On a robot's carriage, a post and this level arm together carry a jib for hoses, out to one side. The datum is the post's axis.

- Post: square hollow section 80 × 80 × 4 mm, its top cut at 45°; the two centre lines meet at right angles
- The jib, 80 mm wide, lies across the arm's upper side 365 mm out, turned 28° from square
- An 8 mm gusset is welded underneath, into the corner
- The load at the jib's tip is 300 N, 600 mm out from the post and 440 mm to the arm's side
- The free end gets a cap of 4 mm plate
- Rides on a moving carriage, in a welding hall
- Make four a year

At the corner the load gives 180 N m of bending, and along the arm 132 N m of twist. A closed section is right for twist. In 80 × 80 × 4 mm these come to about 6 and 3 MPa, so strength leaves much in hand. I keep the post's section because a 45° mitre only matches all round if both tubes are alike.

The length follows from the jib. Turned by 28°, its 80 mm width covers the arm out to 432 mm. The arm ends at 440, so the whole footprint is supported and there is room for the weld.

It is sawn from S235 hollow section in two cuts, one at 45° and one square, which makes the long side 480 mm and the short side 400. Everything else is welded on, so it has no holes.

CAD program (FreeCAD, mm):

```python
"""Crank arm, along x from the post's axis. It is drawn on its side: its upper, longer side faces -Y, and the post lies towards +Y."""

import math
import FreeCAD as App
import Part
from FreeCAD import Vector

POST = 80
POST_WALL = 4
CRANK_REACH = 440


def rounded_bar(width, height, radius, start, end):
    """Solid bar along x, centred on the axis, with its long edges rounded."""
    bar = Part.makeBox(end - start, width, height, Vector(start, -width / 2, -height / 2))
    return bar.makeFillet(radius, [e for e in bar.Edges if e.BoundBox.XLength > 1])


def box_tube(width, height, wall, start, end, mitres=(0, 0)):
    """Hollow section along x; width lies along y, and the mitres slope across it."""
    outer = rounded_bar(width, height, 2 * wall, start - width, end + width)
    inner = rounded_bar(width - 2 * wall, height - 2 * wall, wall, start - width, end + width)
    first, last = (math.tan(math.radians(m)) * width for m in mitres)
    between = Part.makePolygon([
        Vector(start - first, -width, -height),
        Vector(end - last, -width, -height),
        Vector(end + last, width, -height),
        Vector(start + first, width, -height),
        Vector(start - first, -width, -height),
    ])
    return outer.cut(inner).common(Part.Face(between).extrude(Vector(0, 0, 2 * height)))


width = POST
height = POST
wall = POST_WALL
start = 0
end = CRANK_REACH
mitres = (45, 0)

result = box_tube(width, height, wall, start, end, mitres)
Part.show(result)
```
